Two roof arches run up and aft over the nose of a small passenger multirotor, and need a cross member that ties them together just behind the windscreen. At this place the arches are 25 mm aluminium tubes with their axes 241 mm apart, rising aft at 36° and almost parallel. The windscreen's rear edge lies 15 mm ahead of the member's axis, measured along the arches, and 6 mm above it, and must stay clear. When a motor fails, each corner's lift departs from its mean by about 180 N, and the arches try to move past each other. The rest of the frame is welded, and it stands in the rain; yearly need is 50.

Arches that move past each other bend the bar at its welded ends, in any direction. A round tube is equally stiff all round, and 6061-T6 welds to the arches.

The outside is 22 mm. Its 11 mm radius leaves about 5 mm to the windscreen's edge, and it is narrower than the arches, so the copes end in full ears. A 2.5 mm wall gives 38% more section modulus than 1.6 mm at the same diameter, which is where the twist needs it.

The bar is sawn 241 mm long and coped square across both ends, 25.5 mm wide, to sit over the 25 mm arches. The weld fillet fills the small gap.

A 3 mm hole underneath, 70 mm from one end, lets hot air out during welding and water out afterwards.

The part in CadQuery (millimetres):

```python
"""Dash bar."""

import math
import cadquery as cq

RAIL_D, STRUT_D, COPE_PLAY, COPE_SEAT = 25, 22, 0.5, 0.14
WALL = 2.5
TUBE_VENT = 3
STRUT_VENT_AT = 70
POST_SETBACK = 28
NOSE_X, NOSE_Y = -1080 - POST_SETBACK, 118
TAIL_X, TAIL_Y = 1076 + POST_SETBACK, 132
NOSE_HIGH = 474
DASH_TOP_X = -672
ARCH_BEND = 500
BAR_X = -700


def arch_point(x, z):
    return cq.Vector(x, NOSE_Y + (TAIL_Y - NOSE_Y) * (x - NOSE_X) / (TAIL_X - NOSE_X), z)


def arch_node(x):
    """The arch's axis and direction where it passes x in its first bend."""
    a, b, c = arch_point(NOSE_X, NOSE_HIGH), arch_point(DASH_TOP_X, 797), arch_point(-235, 1020)
    before, after = (b - a).normalized(), (c - b).normalized()
    half = before.getAngle(after) / 2
    centre = b + (after - before).normalized() * (ARCH_BEND / math.cos(half))
    aft, up = cq.Vector(TAIL_X - NOSE_X, TAIL_Y - NOSE_Y, 0).normalized(), cq.Vector(0, 0, 1)
    run = (x - centre.x) / aft.x
    rise = math.sqrt(ARCH_BEND**2 - run**2)
    return centre + aft * run + up * rise, (aft * rise - up * run).normalized()


# The tube's own frame: z along it from its left end, x toward the run of the arch
at, way = arch_node(BAR_X)
length = 2 * at.y
splay = math.asin(way.y)
pitch = math.atan2(way.z, way.x)

result = cq.Workplane("XY").circle(STRUT_D / 2).circle(STRUT_D / 2 - WALL).extrude(length)

# The copes that fit the arch's two sides
for z, side in ((0, -1), (length, 1)):
    seat = (-COPE_SEAT * math.sin(splay), 0, z + side * COPE_SEAT * math.cos(splay))
    axis = (math.cos(splay), 0, side * math.sin(splay))
    cope = (
        cq.Workplane(cq.Plane(origin=seat, xDir=(0, 1, 0), normal=axis))
        .circle((RAIL_D + COPE_PLAY) / 2)
        .extrude(3 * RAIL_D, both=True)
    )
    result = result.cut(cope)

# A vent into the underside, near the left end
turn = pitch - math.atan2(1, 0.01)
up = cq.Vector(math.cos(turn), math.sin(turn), 0)
vent = (
    cq.Workplane(cq.Plane(origin=cq.Vector(0, 0, STRUT_VENT_AT) - up * (STRUT_D / 2 + 1), xDir=(0, 0, 1), normal=up))
    .circle(TUBE_VENT / 2)
    .extrude(7)
)
result = result.cut(vent)
```
